This stationary ring carries the rotating output of a robot joint's gear unit on crossed rollers. Heights run from its clamped face.
- Rollers: 42 of 3 × 2.9 mm, axes alternately at ±45°, centres on a 50 mm circle at 4.9 mm. They enter through the inner ring, which is 49.7 mm across beside them.
- Load: 8.6 kN along the axis at rest, or 74 N m of tilt.
- The clamped face meets a steel brim of 54 mm bore, sealed by a 56 × 1 O-ring. Inside that bore a flexing diaphragm lies level with the face and must stay free.
- Outside: 70 h7 pilot; a cover's lip is pressed over the first 2.6 mm.
- On a 64 mm circle: M3 through bolts every 45° from 0°; four M3 screws from 22.5°, every 90°, entering 3.5 mm; a free 2 mm dowel at 67.5°, entering 4.1 mm.
- A 49 × 58 × 5 lip seal runs on the inner ring between 8.2 and 15.1 mm.
- Height under 18 mm; 3,000 a year.

The push puts 8,600 / (21 × sin 45°) = 579 N on each loaded roller, about 2,400 MPa of contact pressure. That calls for bearing steel: 100Cr6, turned from tube, its raceway induction hardened and ground. The rollers come in from the inside, so the ring stays in one piece and its preload doesn't depend on bolts.

The raceway is a 90° groove with a 0.5 mm wide relief at its apex for the grinding wheel. The bore is 50.3 mm, which leaves 0.3 mm to the inner ring. Below it, a recess 0.3 mm deep and 54 mm across keeps the ring off the diaphragm.

The seal sits in a 58 mm counterbore 5.2 mm deep, with a small grease room under it. That leaves 1.25 mm of wall to the bolt holes. A face groove 0.75 mm deep squeezes the O-ring by a quarter. The screw threads are blind, so they open no path through the ring. Total height is 14.1 mm.

The part in OpenSCAD (millimetres):

```openscad
// Outer ring. Origin: the face on the brim.

$fn = 96;
eps = 0.01;

BREAK = 0.3;  // small edges and lead-ins
DEBURR = 0.15;  // mouths of the bolt holes
M3 = 3;
M3_CORE = 2.5;
BOLT_HOLE = 3.5;  // for the user's M3 bolts
THREAD_DEPTH = 5;  // M3 holes in the bearing rings
CORE_DEPTH = 6.5;
HOUSING_PCD = 64;
HOUSING_HOLES = 8;
HOUSING_ANGLES = [for (k = [0 : HOUSING_HOLES - 1]) k * 360 / HOUSING_HOLES];
COVER_SCREW_ANGLES = [for (k = [0 : 2 : HOUSING_HOLES - 1]) HOUSING_ANGLES[k] + 180 / HOUSING_HOLES];
PIN_CLEAR = 2.1;
HOUSING_DOWEL_ANGLE = 67.5;
RING_DOWEL_DEPTH = 4.7;
BRIM_GROOVE = [57.4, 1.5, 0.75];  // mean diameter, width, depth
MAIN_SEAL = [49, 58, 5];  // inner diameter, outer diameter, width
SEAL_SUNK = 0.2;  // below the face of its bore
RING_D = 69.99;  // outer ring; 70 h7 pilot for the robot's housing
RING_H = 14.1;
RING_ROOM = 0.3;  // the outer ring stands clear of the diaphragm
ROLLER_PCD = 50;
ROLLER_D = 3;
RING_GAP = 0.3;  // between the rings, so that 2.4 of each roller's length bears
RING_BORE = ROLLER_PCD + RING_GAP;
RACE_Z = 4.9;  // roller centres above the outer ring's underside
PRELOAD = 0.002;  // on each roller, set by the choice of their grade
RACE_HALF = (ROLLER_D - PRELOAD) / sqrt(2);  // from a roller's centre to the apex of either raceway
RELIEF_W = 0.5;  // grinding relief at each apex
RELIEF_DEPTH = 0.2;
GREASE_D = 55;  // grease room behind the main seal
GREASE_H = 1;
BRIM_BORE = 54;

seat = MAIN_SEAL[2] + SEAL_SUNK;

// Places on a bolt circle.
module spots(d, angles) {
    for (a = angles)
        rotate([0, 0, a]) translate([d / 2, 0, 0]) children();
}

// Section of the 90 degree raceway with its relief.
module raceway() {
    r = ROLLER_PCD / 2;
    w = RELIEF_W / 2;
    translate([r, RACE_Z])
        polygon([
            [0, RACE_HALF],
            [RACE_HALF - w, w],
            [RACE_HALF + RELIEF_DEPTH, w],
            [RACE_HALF + RELIEF_DEPTH, -w],
            [RACE_HALF - w, -w],
            [0, -RACE_HALF]
        ]);
}

// A hole up from z = 0, ending in the drill's point.
module blind_hole(d, depth) {
    rotate_extrude()
        polygon([
            [0, -eps],
            [d / 2, -eps],
            [d / 2, depth],
            [0, depth + d / 2 / tan(59)]
        ]);
}

// Section of the ring, with its bores and chamfers.
module ring_section() {
    difference() {
        polygon([
            [BRIM_BORE / 2, 0],
            [RING_D / 2 - BREAK, 0],
            [RING_D / 2, BREAK],
            [RING_D / 2, RING_H - BREAK],
            [RING_D / 2 - BREAK, RING_H],
            [MAIN_SEAL[1] / 2 + BREAK, RING_H],
            [MAIN_SEAL[1] / 2, RING_H - BREAK],
            [MAIN_SEAL[1] / 2, RING_H - seat],
            [GREASE_D / 2, RING_H - seat],
            [GREASE_D / 2, RING_H - seat - GREASE_H],
            [RING_BORE / 2, RING_H - seat - GREASE_H],
            [RING_BORE / 2, RING_ROOM + BREAK],
            [RING_BORE / 2 + BREAK, RING_ROOM],
            [BRIM_BORE / 2, RING_ROOM]
        ]);
        raceway();
        translate([(BRIM_GROOVE[0] - BRIM_GROOVE[1]) / 2, -eps])
            square([BRIM_GROOVE[1], BRIM_GROOVE[2] + eps]);
    }
}

difference() {
    rotate_extrude($fn = 288) ring_section();

    // bolt holes, deburred at the top
    spots(HOUSING_PCD, HOUSING_ANGLES) {
        translate([0, 0, -eps])
            cylinder(d = BOLT_HOLE, h = RING_H + 2 * eps);
        translate([0, 0, RING_H - DEBURR])
            cylinder(r1 = BOLT_HOLE / 2, r2 = BOLT_HOLE / 2 + DEBURR + eps, h = DEBURR + eps);
    }

    // threaded holes for the cover screws
    spots(HOUSING_PCD, COVER_SCREW_ANGLES) {
        translate([0, 0, -eps])
            cylinder(d = M3, h = THREAD_DEPTH + eps);
        blind_hole(M3_CORE, CORE_DEPTH);
    }

    // dowel hole
    spots(HOUSING_PCD, [HOUSING_DOWEL_ANGLE])
        blind_hole(PIN_CLEAR, RING_DOWEL_DEPTH);
}
```
